In a drone's tubular cargo cage, horizontal bars of 16 mm tube branch off 20 mm upright posts, and this fitting makes the branch. The bar's axis meets the post's at 90 degrees, and the bar ends 12 mm from the post's axis. The post has a 3.3 mm rivet hole level with the bar and 135 degrees round from it, on the cage's outside. The fitting slides along the post to its place. If the cargo leans its full 300 N on one bar, each end takes 150 N. The cage works outdoors; 240 fittings a year.

The 150 N pushes the bar's end sideways, so the socket must bear it. It is 24 mm deep, 23 mm of that past the lead-in, and 150 N over 16 x 23 mm is 0.4 MPa. The bar's bending loads it far more. With the 300 N at the middle of the longest bar, 522 mm between its sockets, and the ends held stiff, each socket's mouth takes 300 x 522 / 8 = 19,600 N mm. About the middle of the 23 mm, 12.5 mm further in, that is 21,500 N mm, and 6 x 21,500 / (16 x 23 x 23) adds 15 MPa at the socket's two ends. At its floor the moment is 19,600 + 150 x 24 = 23,200 N mm, and the boss, 22 mm round a 16.4 mm bore, has a section modulus of 722 mm3, so it bends at 32 MPa. Sintered PA12 breaks at about 45 MPa: the socket holds, with 1.4 to spare. The glue keeps the bar from sliding out. The sleeve on the post is 30 mm high, to hold the bar square.

Both bores are 0.4 mm over their tubes, for sliding and for adhesive, and have a 1 mm lead-in. Walls are 2.8 mm, and 1.8 mm remains between post and bar. A flat spot on the diagonal seats one blind rivet, which fixes height and direction while the glue sets.

I sinter it from PA12. It needs no mould, and unlike a weld it does not soften the thin tubes.

The model, in build123d:

```python
"""Cage tee."""

from build123d import *

RIVET_HOLE = 3.3
TUBE_D = 20
BAR_D = 16
FITTING_WALL, FITTING_PLAY, FITTING_LEAD_IN = 3, 0.4, 1
RIVET_SEAT_R, RIVET_SEAT_D = 12.1, 7.5
TEE_H, TEE_FLOOR, TEE_L = 30, 12, 36
ON, UNDER = (Align.CENTER, Align.CENTER, Align.MIN), (Align.CENTER, Align.CENTER, Align.MAX)
FLIP = Rot(180, 0, 0)


def at(origin, z, x=None):
    return Plane(origin, x_dir=x, z_dir=z).location


def drilled(d, depth):
    Cylinder(d / 2, depth, align=UNDER, mode=Mode.SUBTRACT)


def mouth(d):
    """The lead-in of a sintered socket."""
    Cone(d / 2 - FITTING_LEAD_IN, d / 2 + FITTING_LEAD_IN, 2 * FITTING_LEAD_IN, align=UNDER, mode=Mode.SUBTRACT)


def rivet_seat():
    """A spot face and a hole in a fitting's ring, along z from the tube's axis."""
    with Locations((0, 0, RIVET_SEAT_R)):
        Cylinder(RIVET_SEAT_D / 2, FITTING_WALL, align=ON, mode=Mode.SUBTRACT)
        drilled(RIVET_HOLE, FITTING_WALL)


TUBE_BOSS_R, BAR_BOSS_R = TUBE_D / 2 + FITTING_WALL, BAR_D / 2 + FITTING_WALL
TEE_RIVET, CATCH_RIVET, UNDER_RIVET = [at((0, 0, 0), way) for way in ((-1, 1, 0), (-1, -1, 0), (1, 0, -1))]


def bar_socket(start, floor, end, d=BAR_D, boss_r=BAR_BOSS_R):
    """A socket along x for a tube's end."""
    with Locations(at((end, 0, 0), (1, 0, 0))):
        Cylinder(boss_r, end - start, align=UNDER)
        drilled(d + FITTING_PLAY, end - floor)
        mouth(d + FITTING_PLAY)


def ring_bore(axis, length):
    """The way through a fitting that slides along a 20 mm tube; axis stands at the middle of its length."""
    with Locations(axis):
        Cylinder((TUBE_D + FITTING_PLAY) / 2, length, mode=Mode.SUBTRACT)
    with Locations(*[axis * end * Pos(0, 0, length / 2) for end in (Location(), FLIP)]):
        mouth(TUBE_D + FITTING_PLAY)


def tee(height, rivet=None, **socket):
    with BuildPart() as fitting:
        middle = Pos(0, 0, (height - TEE_H) / 2)
        with Locations(middle):
            Cylinder(TUBE_BOSS_R, height, rotation=(0, 0, 180))
        bar_socket(0, TEE_FLOOR, TEE_L, **socket)
        ring_bore(middle, height)
        if rivet:
            with Locations(rivet):
                rivet_seat()
    return fitting.part


result = tee(TEE_H, TEE_RIVET)
```
